A seedling planter has a turntable of eight cups, into which the operator drops plants. This part is the table that carries the cups.

- Datum is the turning axis. The table is welded to a hub of 44 mm diameter, and to a rim strip under its outer edge, 2 mm thick.
- The cups snap into round holes of 82 mm in a 3 mm sheet, evenly spaced at radius 135 mm.
- Midway between cups, a hinge bracket hangs underneath by two M3 screws, at radii of 119 and 181 mm. Its pin reaches out to radius 195 mm and must stay inside the rim.
- It moves on by one cup per plant, with 3 N m, and each cup holds up to 100 g.
- Wet soil and fertiliser fall on it.
- 300 a year.

The cups want a 3 mm sheet, and that is stiff enough once the rim strip is welded under the edge. So the table is a flat disc of S235 with every hole cut by laser in one setting, which keeps the cups evenly spaced for indexing. Bare S235 would rust under wet soil and fertiliser, so the table is painted once the hub and the rim strip are welded on.

The hinge pins end at 195 mm. With a disc of 400 mm diameter, the rim's inside lies at 198 mm and clears them by 3 mm.

- **Cup holes:** eight of 82 mm. They leave webs of 21 mm between them and 24 mm to the edge.
- **Bracket holes:** sixteen of 3.4 mm, in the middle of those webs. The inner ones keep about 9 mm from the nearest cup hole.
- **Centre hole:** 44.2 mm, to drop over the hub for welding.

The finished disc weighs about 1.9 kg, light enough to start and stop for each plant.

The part in build123d (millimetres):

```python
"""Deck."""

from math import cos, radians, sin
from build123d import *

def polar(r, angle, about=(0, 0)):
    return (about[0] + r * cos(radians(angle)), about[1] + r * sin(radians(angle)))


def ring_of(r, count, first=0, about=(0, 0)):
    return [polar(r, first + 360 * k / count, about) for k in range(count)]


CLEAR = {3: 3.4, 4: 4.5, 5: 5.5, 6: 6.6, 8: 9, 10: 11, 12: 13}
DECK_T = 3
DECK_R = 200
CUPS = 8
CUP_R = 135
CUP_HOLE = 82
HINGE_SCREWS = (119, 181)


def rounds(d, places, z0, z1, mode=Mode.ADD, on=Plane.XY):
    """Round bosses, or holes, from z0 to z1 above a plane."""
    with Locations(*(on * Pos(*p, (z0 + z1) / 2) for p in places)):
        Cylinder(d / 2, abs(z1 - z0), mode=mode)


def holes(d, places, z0=-1000, z1=1000, on=Plane.XY):
    rounds(d, places, z0, z1, Mode.SUBTRACT, on)


O = [(0, 0)]

with BuildPart() as p:
    rounds(2 * DECK_R, O, 0, DECK_T)
    holes(CUP_HOLE, ring_of(CUP_R, CUPS))
    holes(CLEAR[3], [q for r in HINGE_SCREWS for q in ring_of(r, CUPS, 180 / CUPS)])
    holes(44.2, O)

result = p.part
```
